Inside a hand clamp a flat lever turns the operator's 40 N m into a push on a slider. With the input shaft's axis as datum and x along the slide, the shaft offers a 13 mm hexagon, and an 8.03 mm pin pressed in at 44 mm radius drives the slider with 1.96 kN along x; at the locked end this pin stands at (39, -20.4), while the slider's tail fills everything below y -19 up to x 31, with its corner bevelled by 2 mm. The lever works in a slit 8.4 mm wide, is held along the shaft between the flanges of the shaft's two bushes, which stand 8.0 mm apart, swings 120° in grease, and is needed 3,000 times a year.

A straight lever fails here. At the locked end its lower edge would run into the slider's tail, which lies just under the line from shaft to pin. The lever therefore hooks round the tail: a hollow of 10.4 mm radius is cut into the lower side, and the back bulges out to make up for it.

The neck left between hollow and back is 8.5 mm wide. The pin's force makes about 23 N m there, which is 250 MPa in bending on a thickness of 7.7 mm. For that I take 42CrMo4, hardened to 36 HRC.

The outline is flat, so it is laser-cut, and the faces are ground to run between the bushes' flanges with 0.15 mm on each side, and in the slit with 0.35 mm. The hexagon is broached 0.08 mm over the shaft's, with a lead-in at both mouths, because the shaft is pushed through when the lever already lies in place. The hub's 11.5 mm radius leaves about 4 mm outside the hexagon's corners.

CAD program (CadQuery, mm):

```python
"""S-lever, about the input shaft's axis, with z = 0 at half its thickness.

Here x runs from the shaft to the pin, not along the slide: at the locked end the lever stands turned by -27.6 degrees.
"""

import math
import cadquery as cq

LEVER = 44
DRIVER_D = 8
BLADE_T = 7.7
LEVER_HUB_R, LEVER_TIP_R = 11.5, 7
LEVER_THROAT, LEVER_BACK = (27.3, -6.5, -10.4), (20, -5, 20)
SEAT_AF, SEAT_PLAY, SEAT_LEAD_IN = 13, 0.08, 0.6  # drawn hexagon bar, h11; it keys the lever, which the bushes' flanges hold in place


def polar(length, angle):
    return length * math.cos(math.radians(angle)), length * math.sin(math.radians(angle))


def belt(circles):
    """A closed wire that runs anticlockwise round (x, y, radius) circles; a negative radius is a hollow."""
    spans = []
    for (x0, y0, r0), (x1, y1, r1) in zip(circles, circles[1:] + circles[:1]):
        out = math.degrees(math.atan2(y1 - y0, x1 - x0) - math.acos((r0 - r1) / math.hypot(x1 - x0, y1 - y0)))
        (dx0, dy0), (dx1, dy1) = polar(r0, out), polar(r1, out)
        spans.append(((x0 + dx0, y0 + dy0), (x1 + dx1, y1 + dy1)))
    wire = cq.Workplane("XY").moveTo(*spans[0][0])
    for (_, b), (c, _) in zip(spans, spans[1:] + spans[:1]):
        wire = wire.lineTo(*b).tangentArcPoint(c, relative=False)
    return wire.close()


def through(d, length, chamfer=0.3):
    """The room of a through hole with its chamfers, from z = 0 down."""
    r = d / 2
    return (
        cq.Workplane("XZ")
        .polyline([(0, 0), (r + chamfer, 0), (r, -chamfer), (r, chamfer - length), (r + chamfer, -length), (0, -length)])
        .close()
        .revolve(360, (0, 0), (0, 1))
    )


def lever_outline():
    return belt([(0, 0, LEVER_HUB_R), LEVER_THROAT, (LEVER, 0, LEVER_TIP_R), LEVER_BACK])


result = (
    lever_outline()
    .moveTo(0, 0)
    .polygon(6, (SEAT_AF + SEAT_PLAY) / math.cos(math.radians(30)))
    .extrude(BLADE_T / 2, both=True)
    .cut(through(SEAT_AF, BLADE_T, SEAT_LEAD_IN).translate((0, 0, BLADE_T / 2)))
    .cut(through(DRIVER_D, BLADE_T).translate((LEVER, 0, BLADE_T / 2)))
)
```
